Design the lower leg of an adult-size walking robot, 80 a year, which takes up to 340 N m from the knee. From the knee axis, with x forward and z up, it must turn with a 30 mm shaft that has an 8 mm key, between thigh plates 82 mm apart; it carries two motor modules of 66 mm diameter on the centre line at z = -102 and -170, which come in from behind against mounting faces at x = 25, with outputs 9 mm ahead of them, 49 mm pilots, and six M3 screws and two 3 mm dowels on 60 mm. At z = -358 it holds a lateral 10 mm ankle pin in two needle cups, 14 mm outside and 10 mm long, with 32 mm free between its inner faces for the ankle's cross, and it works indoors with some dust.

One block of 7075 is milled into a channel, open to the rear, so that both modules slide in from behind and the sides stiffen the leg. The front plate is 8 mm thick at the modules, to match their outputs, and the sides are 4 mm. At the upper pilot bore, the weakest place of the channel, the full 340 N m over about 2,800 mm³ make some 120 MPa.

A key alone would work loose under reversing loads. The hub is therefore 76 mm wide and slit by 1.6 mm above the shaft, and four M6 screws squeeze it. I estimate that this holds over 450 N m by friction, still to be tested; the keyway below the shaft only sets the angle.

Downward the leg narrows to a fork with arms of 10 mm, each as deep as its needle cup. Windows between the modules and the fork save weight.

CAD program (build123d, mm):

```python
"""Shin. A channel, open to the rear, in which the two ankle modules lie. Its hub is slit: four M6 screws squeeze it on the knee shaft with 45 MPa, which holds over 450 N m without the key."""

import math
from dataclasses import dataclass
from build123d import *

CLEAR = {2: 2.4, 2.5: 2.9, 3: 3.4, 4: 4.5, 5: 5.5, 6: 6.6, 8: 9}
SINK = {2: 4.4, 2.5: 5.1, 3: 6.1, 4: 7.8, 5: 9.5, 6: 11, 8: 14.5}
SNUG = 0.02  # a dowel's hole in the piece that comes off is reamed so much over size
SHIM = 0.2
N7 = 0.02
LEAD = 0.4  # lead-in chamfer


@dataclass(frozen=True)
class Drive:
    """A joint module. Its mounting face is z = 0, its output points to +z."""
    d: int  # outside diameter
    plate: float  # thickness of the link plate that carries it
    pilot: float  # spigot in that plate
    centre: float  # spigot on the output flange
    mount: tuple  # bolt circles: count, thread, diameter, angle of the first screw, screw length
    out: tuple
    tie: tuple
    hub: tuple
    dowels: tuple  # count at each face, diameter, length, length at the mounting face, angles of the first on the mount and tie circles
    seal: tuple  # bore, outside, width
    bearing: tuple
    rotor_bearing: tuple
    z_bearing: float  # front face of the output bearing
    clamp: tuple  # ring behind its inner race: thickness, and how far its middle is set into the bore
    gear: tuple  # rigid ring outside, tooth circle, length of the set, ring width, room round the cup
    boss: tuple  # of the reducer's output: bore, outside, thickness under the screws
    waist: tuple  # grooves round the bearing housing: count, first edge, width, root diameter
    motor: tuple  # stator outside, air gap, length; radius of the flutes between the housing's ribs
    rotor: tuple  # length of its hub, depth of its magnet ring
    phases: tuple  # the stator's three leads: diameter, circle, angles
    tube: tuple  # outside, bore
    tube_bearing: tuple
    rings: tuple  # encoder rings: outside of the output's, bore and outside of the motor's
    board: tuple  # outside, number of its ears, angle of the first
    pad: tuple  # thermal pad: x of its outer end, length, width
    socket: tuple  # width, distance from the axis, angles, height of the plug's head, amperes
    cover: tuple  # thickness, and what is left of it under the tie screws
    kind: str = ""

    name = property(lambda s: f"{s.d} {s.kind}".strip())
    large = property(lambda s: s.d > 90)  # their flutes run from the motor's floor out through the cover
    nose = property(lambda s: s.plate + 1)
    rim = property(lambda s: max(s.d + 1, math.ceil(s.mount[2] + SINK[s.mount[1]]) + 2) / 2)  # of the link plate
    tightness = property(lambda s: 0.5 if s.d < 50 else 1)  # the smallest rings bear half the interference
    retainer = property(lambda s: s.z_bearing < 0)  # without one, the bearing's outer ring is the pilot and the link plate clamps it
    shoulder = property(lambda s: s.bearing[1] - (5 if s.bearing[1] > 30 else 2.5))
    lip = property(lambda s: min(s.shoulder, s.seal[1] - 2 * s.tightness))
    z_seal = property(lambda s: max(s.z_bearing + 1, SPIGOT - s.seal[2]))
    z_face = property(lambda s: min(s.z_bearing - PROUD, 0))
    z_inner = property(lambda s: s.z_bearing - s.bearing[2])
    z_shim = property(lambda s: s.z_inner - SHIM)
    z_hub = property(lambda s: s.z_shim + s.clamp[1])
    z_gear = property(lambda s: s.z_hub - s.clamp[0])
    z_motor = property(lambda s: s.z_gear - s.gear[2])
    z_ring = property(lambda s: s.z_motor + s.gear[3])
    z_stator = property(lambda s: s.z_motor - MOTOR_WALL)
    z_rotor = property(lambda s: s.z_stator - s.motor[2])
    z_cover = property(lambda s: s.z_rotor - BOARD_ROOM)
    z_rear = property(lambda s: s.z_cover - s.cover[0])
    z_seats = property(lambda s: (s.z_motor - 1 - s.rotor_bearing[2], s.z_rotor + s.rotor[0]))
    z_tube = property(lambda s: (s.z_rotor - TUBE_END, max(s.z_bearing, 0)))
    output_ring = property(lambda s: OUTPUT_RING if s.d < 50 else MAGNET_RING)  # its thickness
    z_tail = property(lambda s: s.z_cover - TRANSISTOR - GAP_PAD / 2 - s.tube_bearing[2])


SPIGOT = 2
PROUD = 1.5
MOTOR_WALL = 2.5
BOARD_ROOM = 5
TRANSISTOR = 1.1
GAP_PAD = 0.8
TUBE_END = 4
OUTPUT_RING = 1
MAGNET_RING = 2.5
D66 = Drive(66, 8, 49, 16, mount=(6, 3, 60, 30, 14), out=(6, 4, 31, 30, 8), tie=(6, 3, 54, 0, 40), hub=(6, 5, 19, 0, 14), dowels=(2, 3, 10, 12, 0, 30),
            seal=(40, 46, 4), bearing=(30, 55, 10), rotor_bearing=(12, 21, 5), z_bearing=-1.5, clamp=(1.5, 0), gear=(60, 43, 26.5, 6.5, 48), boss=(10, 28, 4.5), waist=(2, -14.5, 3, 53),
            motor=(48, 33, 15.5, 22), rotor=(3.5, 3), phases=(1.5, 41, (124, 136, 228)), tube=(8, 7), tube_bearing=(9, 14, 3), rings=(14, 27, 33),
            board=(47, 3, 48), pad=(-20, 18, 23), socket=(8, 18.5, (15, -15), 5.5, 20), cover=(5.5, 2.5))
SHIN = 358
KNEE_BEARING = (30, 42, 7)
KEY = (8, 7, 56)
KEY_DEPTH = 3.3
SHIN_HALF, SHIN_FACE, FORK, ANKLE_DRIVES = 38, 25, 16, (102, 170)
CLAMP_HALF, CLAMP_TOP, CLAMP_SLIT, CLAMP_SCREWS = 22, 29, 1.6, [(y, 21) for y in (-28.5, -9.5, 9.5, 28.5)]
SHIN_SIDE = [(33, -26, 26), (CLAMP_HALF, -4, 26), (CLAMP_HALF, CLAMP_TOP, 2), (-CLAMP_HALF, CLAMP_TOP, 2), (-CLAMP_HALF, -10, 22), (-9, -30, 12),
             (-9, -170), (-13, -SHIN - 13, 12.8), (13, -SHIN - 13, 12.8), (13, -335, 30), (9, -305, 40), (33, -212, 60)]
SHIN_FRONT = [(SHIN_HALF, 30), (SHIN_HALF, -212, 80), (FORK + 10, -310, 80), (FORK + 10, -SHIN - 20)]
ANKLE_NEEDLE = 14


def top(z=0):
    return Plane.XY.offset(z)


def front(x=0):
    """Sketch axes y and z."""
    return Plane.YZ.offset(x)


def side(y=0):
    """Sketch axes x and z; it faces -y."""
    return Plane.XZ.offset(-y)


def polar(r, angle, about=(0, 0)):
    return about[0] + r * math.cos(math.radians(angle)), about[1] + r * math.sin(math.radians(angle))


def circle_of(count, d, start=0, about=(0, 0)):
    return [polar(d / 2, start + 360 * k / count, about) for k in range(count)]


def symmetric(half):
    return [*half, *((-p[0], *p[1:]) for p in reversed(half) if p[0])]


def outline(corners, plane=Plane.XY, r=0):
    """A polygon of corners (u, v) or (u, v, radius)."""
    ends = []
    for k, corner in enumerate(corners):
        a, b, c = (Vector(*p[:2]) for p in (corners[k - 1], corner, corners[(k + 1) % len(corners)]))
        radius, u, v = corner[2] if len(corner) > 2 else r, (a - b).normalized(), (c - b).normalized()
        half = math.radians(u.get_angle(v)) / 2
        ends.append([b + u * (radius / math.tan(half)), b + (u + v).normalized() * (radius / math.sin(half) - radius), b + v * (radius / math.tan(half))] if radius else [b])
    edges = []
    for this, after in zip(ends, ends[1:] + ends[:1]):
        edges += [Edge.make_three_point_arc(*this)] if len(this) == 3 else []
        edges += [Edge.make_line(this[-1], after[0])] if (after[0] - this[-1]).length > 1e-6 else []
    return facing(Face(Wire(edges)), plane)


def facing(face, plane):
    return plane.from_local_coords(face if face.normal_at().Z > 0 else -face)


def rectangle(u0, u1, v0, v1, plane=Plane.XY, r=0):
    return outline([(u0, v0), (u1, v0), (u1, v1), (u0, v1)], plane, r)


def pocket(sketch, depth):
    extrude(sketch, -depth, mode=Mode.SUBTRACT)


def spots(plane, points, back=False):
    """Places on a face, with z out of it; back: the face looks against the plane's normal."""
    return [plane.location * Pos(*p) * Rot(180 * back, 0, 0) for p in points]


def drill(places, *steps):
    """Holes of one or more steps (diameter, depth)."""
    for d, depth in steps:
        with Locations(*places):
            Cylinder(d / 2, depth, align=(Align.CENTER, Align.CENTER, Align.MAX), mode=Mode.SUBTRACT)


def sink(places, m, through, deep=None):
    """Counterbored clearance holes for cap screws."""
    drill(places, (SINK[m], deep or m), (CLEAR[m], through))


def seat(places, d, depth, lead=LEAD):
    """A bore that fits, with its lead-in."""
    drill(places, (d, depth))
    if lead:
        with Locations(*places):
            Cone(d / 2, d / 2 + lead, lead, align=(Align.CENTER, Align.CENTER, Align.MAX), mode=Mode.SUBTRACT)


def bolt_points(circle):
    count, _, d, start, _ = circle
    return circle_of(count, d, start)


def mount_dowels(s):
    return circle_of(s.dowels[0], s.mount[2], s.dowels[4])


def mount_screws(s, at):
    """In the plate that carries a module: counterbored bolt circle and dowel holes. at: the module's place."""
    sink([at * p for p in spots(top(s.plate), bolt_points(s.mount))], s.mount[1], s.plate)
    drill([at * p for p in spots(top(s.plate), mount_dowels(s))], (s.dowels[1] + SNUG, s.plate))


def mount_holes(s, at, lead=LEAD):
    """With the pilot bore and, for a module without a retainer, the seat of its seal."""
    seat([at * Rot(180, 0, 0)], s.pilot, s.plate if s.retainer else s.z_bearing, lead)
    if not s.retainer:
        drill([at * Pos(0, 0, s.plate)], (s.lip, s.plate))
        seat([at * Pos(0, 0, s.plate)], *s.seal[1:])
    mount_screws(s, at)


def frame(origin, z, x):
    return Plane(origin, x_dir=x, z_dir=z).location


def across(y, z=0, x=0):
    """A place on a lateral axis, pointing outward."""
    return frame((x, y, z), (0, 1, 0), (0, 0, 1))


def ankle_module(depth):
    return frame((SHIN_FACE, 0, -depth), (1, 0, 0), (0, 0, 1))


slit = True

face, bore = front(SHIN_FACE + D66.plate), KNEE_BEARING[0]
with BuildPart() as shin:
    extrude(outline(SHIN_SIDE, side(SHIN_HALF)), 2 * SHIN_HALF)
    extrude(outline(symmetric(SHIN_FRONT), front(-40)), 80, mode=Mode.INTERSECT)
    pocket(rectangle(-34, 34, -ANKLE_DRIVES[1] - 35, -27, front(SHIN_FACE), 14), 60)
    pocket(rectangle(-30, 30, 37 - ANKLE_DRIVES[0], -31, front(SHIN_FACE + 4), 10.5), 4)
    pocket(outline(symmetric([(22, -282), (31, -214)]), face, 9), 60)
    for z in (-293, -307):
        pocket(rectangle(-19, 19, z - 4.5, z + 4.5, face, 4.2), 60)
    pocket(rectangle(-FORK, FORK, -SHIN - 30, 40 - SHIN, face, 5), 60)
    for depth in ANKLE_DRIVES:
        mount_holes(D66, ankle_module(depth))
    seat([across(SHIN_HALF), *spots(side(-SHIN_HALF), [(0, 0)])], bore, 2 * SHIN_HALF)
    pocket(rectangle(-KEY[0] / 2, KEY[0] / 2, 0, -bore / 2 - KEY_DEPTH, side(-SHIN_HALF)), 2 * SHIN_HALF)
    drill(spots(front(CLAMP_HALF), CLAMP_SCREWS), (SINK[6], 6), (CLEAR[6], CLAMP_HALF), (6, 2 * CLAMP_HALF))
    if slit:
        pocket(rectangle(-CLAMP_SLIT / 2, CLAMP_SLIT / 2, 0, CLAMP_TOP, side(-SHIN_HALF)), 2 * SHIN_HALF)
    seat([across(FORK + 10, -SHIN), *spots(side(-FORK - 10), [(0, -SHIN)])], ANKLE_NEEDLE - N7, 10)

result = shin.part
```
